This gear is the last in a robot's drive gearbox and turns a 15 mm shaft. All positions are from the gearbox plate's inner face. It fits between a shaft collar at 1.5 mm and a bearing at 27 mm, whose inner ring is 19.2 mm across and whose outer ring stands still.

A 14-tooth pinion drives it at 3.57:1: module 1.5, 20°, shift +0.3, teeth from 14 to 26 mm, 48 mm between centres. On the pinion's shaft sits another gear, 64.3 mm across, between 3 and 13 mm.

The key is 5 × 5 × 25 mm with round ends, stands 2 mm out of the shaft and has 0.25 mm edge chamfers. Torque reaches 22 N m when the wheels slip. The gears are greased, and the gear should slide off its shaft for repair. Two are made a year.

The ratio gives 50 teeth. A shift of −0.3 balances the pinion's and keeps the centres at 48 mm.

The teeth are 11 mm wide, from 14.5 to 25.5 mm, and so stay 1.5 mm clear of the neighbouring gear. They carry 22 / 0.0375 = 587 N.

Eleven millimetres is short for the key, so a hub carries the keyway on for another 13 mm. The key then bears on 20 × 1.75 mm, at 84 MPa. The neighbouring gear comes within 15.9 mm of this axis, so the hub is 28 mm across and clears it by 1.9 mm.

On the other side a boss, 19 mm across and 1.5 mm long, touches only the bearing's inner ring. Both steps have 0.5 mm root radii, because hardened steel dislikes sharp corners.

It is turned, broached and hobbed from 16MnCr5, case-hardened, then ground to a 15.03 mm bore for a sliding fit.

The part in FreeCAD (millimetres):

```python
"""Output gear. z = 0 is the teeth's face on the bearing's side, 25.5 mm from the gearbox plate's inner face, and z points back toward that plate."""

import math
import FreeCAD as App
import Part
from FreeCAD import Vector

MODULE_2 = 1.5
GEAR_TEETH = 50
SHIFT = 0.3
BACKLASH = 0.1
CASE_GAP = 27
OUTPUT_BEARING = (15, 28, 7)
OUTPUT_GEAR_W = 11
OUTPUT_BOSS_D = 19
OUTPUT_HUB_D = 28
GEAR_BOSS = 1.5
SLIP_FIT = 0.03
OUTPUT_KEY = (5, 25, 3, 2.3)
ROOT_R = 0.5


def radial(r, angle):
    return Vector(r * math.cos(math.radians(angle)), r * math.sin(math.radians(angle)), 0)


OUTPUT_HUB_L = CASE_GAP - 2 * GEAR_BOSS - OUTPUT_GEAR_W


def gear_section(module, teeth, shift):
    """Involute teeth of 20 degrees, one of them centred on +x."""
    r, pressure = module * teeth / 2, math.radians(20)
    base, root, tip = r * math.cos(pressure), r - module * (1.25 - shift), r + module * (1 + shift)
    thickness = module * (math.pi / 2 + 2 * shift * math.tan(pressure)) - BACKLASH
    radii = [base + (tip - base) * (k / 5) ** 1.5 for k in range(6)]
    halves = [math.degrees(thickness / 2 / r + math.tan(pressure) - pressure - math.tan(a) + a) for a in (math.acos(base / radius) for radius in radii)]

    def flank(at, s):
        curve = Part.BSplineCurve()
        curve.interpolate([radial(radius, at + s * half) for radius, half in zip(radii, halves)])
        return curve.toShape()

    def foot(at, s):
        return Part.LineSegment(radial(root, at + s * halves[0]), radial(base, at + s * halves[0])).toShape()

    edges = []
    for at in (k * 360 / teeth for k in range(teeth)):
        edges += [
            foot(at, -1),
            flank(at, -1),
            Part.Arc(radial(tip, at - halves[-1]), radial(tip, at), radial(tip, at + halves[-1])).toShape(),
            flank(at, 1),
            foot(at, 1),
            Part.Arc(radial(root, at + halves[0]), radial(root, at + 180 / teeth), radial(root, at + 360 / teeth - halves[0])).toShape(),
        ]
    return Part.Face(Part.Wire(edges))


def keyed_bore(d, key):
    depth = d / 2 + key[3]
    bore = Part.makeCylinder(d / 2, 2 * CASE_GAP, Vector(0, 0, -CASE_GAP))
    keyway = Part.makeBox(depth, key[0], 2 * CASE_GAP, Vector(0, -key[0] / 2, -CASE_GAP))
    corners = [e for e in keyway.Edges if e.BoundBox.ZLength > CASE_GAP and e.CenterOfMass.x > depth / 2]
    return bore.fuse(keyway.makeFillet(ROOT_R, corners))


def roots(shape, d, z):
    """The circles in which a boss of that diameter meets a gear's face."""
    return [e for e in shape.Edges if isinstance(e.Curve, Part.Circle) and math.isclose(e.Curve.Radius, d / 2) and abs(e.Curve.Center.z - z) < 0.01]


def gear(module, teeth, shift, width, bore, key, boss, hub):
    """Teeth from z = 0 up. A boss below them bears on a bearing's inner ring, and a hub above them lengthens the keyway; each has a diameter and a length."""
    wheel = gear_section(module, teeth, shift).extrude(Vector(0, 0, width))
    # The boss's seam lies at a corner of the keyway, which cuts it away
    seam = math.degrees(math.atan2(key[0] / 2 - ROOT_R, bore / 2 + key[3] - ROOT_R))
    lower = Part.makeCylinder(boss[0] / 2, boss[1], Vector(0, 0, -boss[1]))
    lower.rotate(Vector(0, 0, 0), Vector(0, 0, 1), seam)
    upper = Part.makeCylinder(hub[0] / 2, hub[1], Vector(0, 0, width))
    wheel = wheel.fuse([lower, upper])
    wheel = wheel.makeFillet(ROOT_R, roots(wheel, boss[0], 0) + roots(wheel, hub[0], width))
    return wheel.cut(keyed_bore(bore, key))


OUTPUT_GEAR = (MODULE_2, GEAR_TEETH, -SHIFT, OUTPUT_GEAR_W, OUTPUT_BEARING[0] + SLIP_FIT, OUTPUT_KEY, (OUTPUT_BOSS_D, GEAR_BOSS), (OUTPUT_HUB_D, OUTPUT_HUB_L))

result = gear(*OUTPUT_GEAR)
Part.show(result)
```
